This arm carries one geared rotor of a folding 91 g quadcopter, 76 mm from its hinge, and swings 114 degrees by hand; the datum is the hinge axis at the arm's top face, x toward the rotor, +y toward the body when folded. At the hinge it turns on a post tapering from 5.0 to 4.85 mm, between a floor at z = -9.4 and a roof at z = -2.2, over a sprung ridge 1.2 mm high with 45 degree flanks (radius 5.65 mm, 280 degrees when open), and meets stops on its -y side out to x = 11 (open) and its +y side at x = 16.5 (folded). A cover closes it at z = -9.2, held by three 1.4 mm tapping screws at (76, -8.3), (76, 8.3) and (18, 0), and from below it takes a gearbox of 6.74 mm radius up to z = -1.6 with an 8.3 mm collar up to z = 2, an 8 mm motor (x = 52.4 to 68.4, axis z = -5.05) and two 0.7 mm leads that leave at the root; it bears 10 N sideways at the rotor, and 300,000 are needed a year.

A knock of 10 N at 76 mm puts 10 x 76 / 10.8 = 70 N on the open stop, so the root matters most. I mould the arm in ABS as a channel open below, 12.2 mm wide and 9.2 mm deep with 0.9 mm walls. One mould direction then forms the channel, and the drive goes in the same way.

Ribs join the hinge boss to the side walls at x = 10.8 and 16.5, where the stops bear. The root's top is 2.2 mm lower than the beam, to pass under the roof. Its bore is 5.05 mm at the top and 5.2 mm at the mouth, 0.2 mm over the post. Two notches in the rim lie a little aside of the ridge, which so presses the arm onto each stop.

At the rotor a pod with a ledge seats the gearbox, and an 8.4 mm hole passes its collar. A saddle at x = 56.1 pinches the motor's can by 0.04 mm. Twelve 2 mm holes let heat out. The leads leave through a window in the root, with a slit to lay them in.

CAD program (CadQuery, mm):

```python
"""Front right arm."""

import math
import cadquery as cq

ARM_WALL = 0.9
DRAFT, PIN_DRAFT, SHUT_DRAFT = 1.0, 0.6, 4.0
PILOT_D = 1.1
BOSS_D = 2.9
POST_D = 5.0
LEAD_IN = 0.35
PINCH = 0.04
LENGTH, FOLD, HALF, CHAMFERS = 76, 114, 6.1, (0.5, 0.5)
FIRST_VENT, VENT_ROWS = 14.2, (-2.5, 2.5)
RISER, STOP, BULKHEAD, SADDLE = (14.5, 21), 16.5, 10.8, 19.9
ARM_DEPTH, ROOT_STEP, RISER_LEAN = 9.2, 2.2, 35
VENT_D, VENT_PITCH, VENTS = 2.0, 3.8, 6
HINGE_PLAY, ROOT_BOSS_D = 0.2, 7.1
WIRE_NOTCH, WIRE_SLIT = (4.0, 5.6), 0.9  # width and depth of the leads' window; the slit that they are laid in by
ROOT_RIB_DEPTH, LEAD_RIB_DEPTH, SADDLE_DEPTH = 8.2, 5.4, 7.2
DETENT_ANGLE = 280
RIDGE_TOP = 0.8
RIDGE_RISE = 1.2
NOTCH_ROOF, NOTCH_DEPTH, DETENT_PRELOADS = 1.2, 0.85, (0.4, 0.2)  # how far the ridge's spring stays bent with the arm open, and folded
POD_R, POD_BORE_R, POD_LEDGE = 7.8, 6.85, -1.65
DOME = [(7.7, -0.8), (7.3, -0.8), (7.15, 2.4, 2)]
DOME_INSIDE = [(6.3, POD_LEDGE), (6.25, 0.4), (5.3, 1.4)]
DOME_HOLE_D = 8.4
EAR_D, EAR_Y, EAR_TOP, EAR_ROUND = 3.4, 8.3, -1.8, 0.9
GUARD_PAD, GUARD_SLOT = (0.7, 4.6), 2.4  # seat for a propeller guard: how proud, how wide; its slot
COVER_SCREW_X = 18
MOTOR_D = 8
MOTOR_LENGTH = 16
MOTOR_FACE = -7.6
MOTOR_Z = -5.05

DETENT_R = HALF - ARM_WALL / 2
COVER_SCREWS = [(LENGTH, -EAR_Y), (LENGTH, EAR_Y), (COVER_SCREW_X, 0)]


def tan(degrees):
    return math.tan(math.radians(degrees))


def both_sides(half):
    """A closed counter-clockwise outline from its right half."""
    return [*half, *[(-x, y) for x, y in reversed(half)]]


def inset(points, by):
    """A counter-clockwise outline with each edge moved inward by its own amount."""
    lines = []
    for (ax, ay), (bx, by_), amount in zip(points, [*points[1:], points[0]], by):
        length = math.hypot(bx - ax, by_ - ay)
        nx, ny = (ay - by_) / length, (bx - ax) / length
        lines.append((nx, ny, nx * ax + ny * ay + amount))
    return [((c * e - b * f) / (a * e - b * d), (a * f - c * d) / (a * e - b * d)) for (a, b, c), (d, e, f) in zip([lines[-1], *lines], lines)]


def drafted(points, z, bottom, top, lean=DRAFT):
    """A prism with this outline at height z, whose sides lean inward as they rise."""
    leans = lean if isinstance(lean, list) else [lean] * len(points)
    wires = []
    for level in (bottom, top):
        outline = inset(points, [(level - z) * tan(a) for a in leans])
        wires.append(cq.Wire.makePolygon([cq.Vector(x, y, level) for x, y in outline], close=True))
    return cq.Workplane(obj=cq.Solid.makeLoft(wires, True))


def rectangle(x0, x1, y0, y1):
    return [(x0, y0), (x1, y0), (x1, y1), (x0, y1)]


def slab(x0, x1, y0, y1, z0, z1):
    return cq.Workplane("XY").box(x1 - x0, y1 - y0, z1 - z0, centered=False).translate((x0, y0, z0))


def rib(x0, x1, y0, y1, root, tip):
    """A drafted rib that has these sizes at its tip."""
    return drafted(rectangle(x0, x1, y0, y1), tip, min(root, tip), max(root, tip), math.copysign(PIN_DRAFT, tip - root))


def turned(profile):
    """A body of revolution about z from its (radius, height) corners; a third number rounds the corner."""
    corners = [corner[:2] for corner in profile]
    section = cq.Sketch().polygon([*corners, corners[0]])
    for r, z, size in (corner for corner in profile if len(corner) == 3):
        section = section.reset().vertices(cq.selectors.NearestToPointSelector((r, z, 0))).fillet(size)
    return cq.Workplane("XZ").placeSketch(section.reset()).revolve(360, (0, 0, 0), (0, 1, 0))


def peg(d, root, tip, draft=PIN_DRAFT):
    """A boss, or the core pin of a hole: d across at its tip and wider toward its root."""
    return turned([(0, root), (d / 2 + abs(tip - root) * tan(draft), root), (d / 2, tip), (0, tip)])


def funnel(d, mouth, way):
    """The lead-in of a bore that opens at this height, upward (1) or downward (-1)."""
    return turned([(0, mouth + way * 0.1), (d / 2 + LEAD_IN + 0.1, mouth + way * 0.1), (d / 2 - 0.1, mouth - way * (LEAD_IN + 0.1)), (0, mouth - way * (LEAD_IN + 0.1))])


def arm_body(wall=0.0):
    """Beam and pod as one solid; with a wall, the room inside, open below."""
    below = 1 if wall else 0
    width = 2 * (HALF - wall + below * tan(DRAFT))
    body = (
        cq.Workplane("XY", origin=((LENGTH - 2) / 2, 0, -ARM_DEPTH - below))
        .slot2D(LENGTH - 2 + width, width)
        .extrude(ARM_DEPTH + below - wall, taper=DRAFT)
    )
    for side, size in zip((-1, 1), CHAMFERS):
        if size > wall:
            corner = cq.Plane(origin=(0, side * (HALF - ARM_DEPTH * tan(DRAFT)), -size), xDir=(1, 0, 0), normal=(0, side, 1))
            body = body.cut(cq.Workplane(corner).workplane(offset=-1.15 * wall).rect(400, 20).extrude(10))
    slope = (RISER[1] - RISER[0]) / (2 * HALF)
    riser = [(-20, -10), (sum(RISER) / 2 - 10 * slope, -10), (sum(RISER) / 2 + 10 * slope, 10), (-20, 10)]
    body = body.cut(drafted(inset(riser, [0, -1.4 * wall, 0, 0]), 0, -ROOT_STEP - wall, 1, [0, -RISER_LEAN, 0, 0]))
    if wall:
        grow = ARM_WALL - wall
        pod = turned([(0, -ARM_DEPTH - 1), (POD_BORE_R + grow + 0.01, -ARM_DEPTH - 1), (POD_BORE_R + grow - 0.08, POD_LEDGE + grow), *[(r + grow, z + grow) for r, z in DOME_INSIDE], (0, DOME_INSIDE[-1][1] + grow)])
    else:
        pod = turned([(0, -ARM_DEPTH), (POD_R, -ARM_DEPTH), *DOME, (0, DOME[-1][1])])
    return body.union(pod.translate((LENGTH, 0, 0)))


def wire_notch():
    return drafted(rectangle(-HALF - 2, -ROOT_BOSS_D / 2 - 0.5, -WIRE_NOTCH[0] / 2, WIRE_NOTCH[0] / 2), -WIRE_NOTCH[1], -WIRE_NOTCH[1], 0, -SHUT_DRAFT)


def wire_slit():
    """It opens into the roof of the folded arm's notch, so that the detent never crosses it."""
    y = DETENT_R * math.sin(math.radians(DETENT_ANGLE - FOLD)) + 0.15
    return slab(-HALF - 2, -ROOT_BOSS_D / 2 - 0.5, y - WIRE_SLIT / 2, y + WIRE_SLIT / 2, -ARM_DEPTH - 1, -WIRE_NOTCH[1])


def detent_notches():
    """Each notch lies to one side of the ridge, which so rides on one flank and presses the arm onto its stop."""
    notches = []
    for angle, way, preload in zip((DETENT_ANGLE, DETENT_ANGLE - FOLD), (1, -1), DETENT_PRELOADS):
        aside = (NOTCH_ROOF - RIDGE_TOP) / 2 + NOTCH_DEPTH - (RIDGE_RISE - HINGE_PLAY - preload)
        notches.append(
            cq.Workplane("YZ")
            .polyline(both_sides([(NOTCH_ROOF / 2 + NOTCH_DEPTH + 0.1, -0.1), (NOTCH_ROOF / 2, NOTCH_DEPTH)]))
            .close()
            .extrude(1.2, both=True)
            .translate((DETENT_R, way * aside, -ARM_DEPTH))
            .rotate((0, 0, 0), (0, 0, 1), angle)
        )
    return notches


def motor_saddle():
    """A rib across the channel that pinches the motor's can near the end away from the rotor."""
    x, r = LENGTH - SADDLE, MOTOR_D / 2 - PINCH
    seat = (
        cq.Workplane("YZ", origin=(x, 0, 0))
        .moveTo(r + 0.05 + LEAD_IN, -SADDLE_DEPTH)
        .lineTo(r + 0.05, 2 * LEAD_IN - SADDLE_DEPTH)
        .lineTo(r, MOTOR_Z)
        .threePointArc((0, MOTOR_Z + r), (-r, MOTOR_Z))
        .lineTo(-r - 0.05, 2 * LEAD_IN - SADDLE_DEPTH)
        .lineTo(-r - 0.05 - LEAD_IN, -SADDLE_DEPTH)
        .close()
        .extrude(1, both=True)
    )
    return rib(x - ARM_WALL / 2, x + ARM_WALL / 2, -7, 7, 0, -SADDLE_DEPTH).cut(seat)


def arm_fittings():
    """Hinge boss, braced to where the body's stops bear; boss for the cover; the motor's saddle and two ribs behind it."""
    motor_back = LENGTH + MOTOR_FACE - MOTOR_LENGTH - 0.2
    half = ARM_WALL / 2
    fittings = peg(ROOT_BOSS_D - 0.15, 0, -ARM_DEPTH)
    fittings = fittings.union(rib(0, BULKHEAD, -half, half, 0, -ROOT_RIB_DEPTH))
    for x, y in ((0, -7), (BULKHEAD, -7), (STOP, 7)):
        fittings = fittings.union(rib(x - half, x + half, *sorted((0, y)), 0, -ROOT_RIB_DEPTH))
    fittings = fittings.union(rib(BULKHEAD, COVER_SCREW_X, -half, half, 0, -LEAD_RIB_DEPTH))  # the leads cross the arm under these three
    for x, y in ((BULKHEAD, 7), (STOP, -7)):
        fittings = fittings.union(rib(x - half, x + half, *sorted((0, y)), 0, -LEAD_RIB_DEPTH))
    fittings = fittings.union(peg(BOSS_D, 0, -ARM_DEPTH).translate((COVER_SCREW_X, 0, 0)))
    for y0, y1 in ((-7, -2.6), (2.6, 7)):
        fittings = fittings.union(rib(motor_back - 0.8, motor_back, y0, y1, 0, -7))
    return fittings.union(motor_saddle()).intersect(arm_body(ARM_WALL / 2))


def arm_shell():
    shell = arm_body()
    ear = turned([(0, -ARM_DEPTH), (EAR_D / 2, -ARM_DEPTH), (EAR_D / 2 - 0.08, EAR_TOP, EAR_ROUND), (0, EAR_TOP)])
    for x, y in COVER_SCREWS[:2]:
        shell = shell.union(ear.translate((x, y, 0)))
    guard_pad = rib(POD_R - 1, POD_R + GUARD_PAD[0] - 0.1, -GUARD_PAD[1] / 2, GUARD_PAD[1] / 2, -ARM_DEPTH, -1.2)
    guard_slot = rib(POD_R + 0.05, POD_R + 2, -GUARD_SLOT / 2, GUARD_SLOT / 2, 0, 1.5 - ARM_DEPTH)
    shell = shell.union(guard_pad.translate((LENGTH, 0, 0))).cut(guard_slot.translate((LENGTH, 0, 0)))
    shell = shell.cut(arm_body(ARM_WALL)).union(arm_fittings())

    hinge_bore = peg(POST_D + 0.05, -ARM_DEPTH - 0.1, -ROOT_STEP + 0.1)
    for tool in (hinge_bore, funnel(POST_D + 0.2, -ARM_DEPTH, -1), wire_notch(), wire_slit(), *detent_notches()):
        shell = shell.cut(tool)
    pilot = peg(PILOT_D, -ARM_DEPTH - 1, EAR_TOP - ARM_WALL - 0.2, 0)
    for x, y in COVER_SCREWS:
        shell = shell.cut(pilot.translate((x, y, 0)))

    vents = (
        cq.Workplane("XY", origin=(0, 0, -1.5))
        .pushPoints([(LENGTH - FIRST_VENT - k * VENT_PITCH, y) for k in range(VENTS) for y in VENT_ROWS])
        .circle(VENT_D / 2)
        .extrude(5)
    )
    dome_hole = cq.Workplane("XY", origin=(LENGTH, 0, -1.5)).circle(DOME_HOLE_D / 2).extrude(5)
    return shell.cut(vents).cut(dome_hole)


result = arm_shell()
```
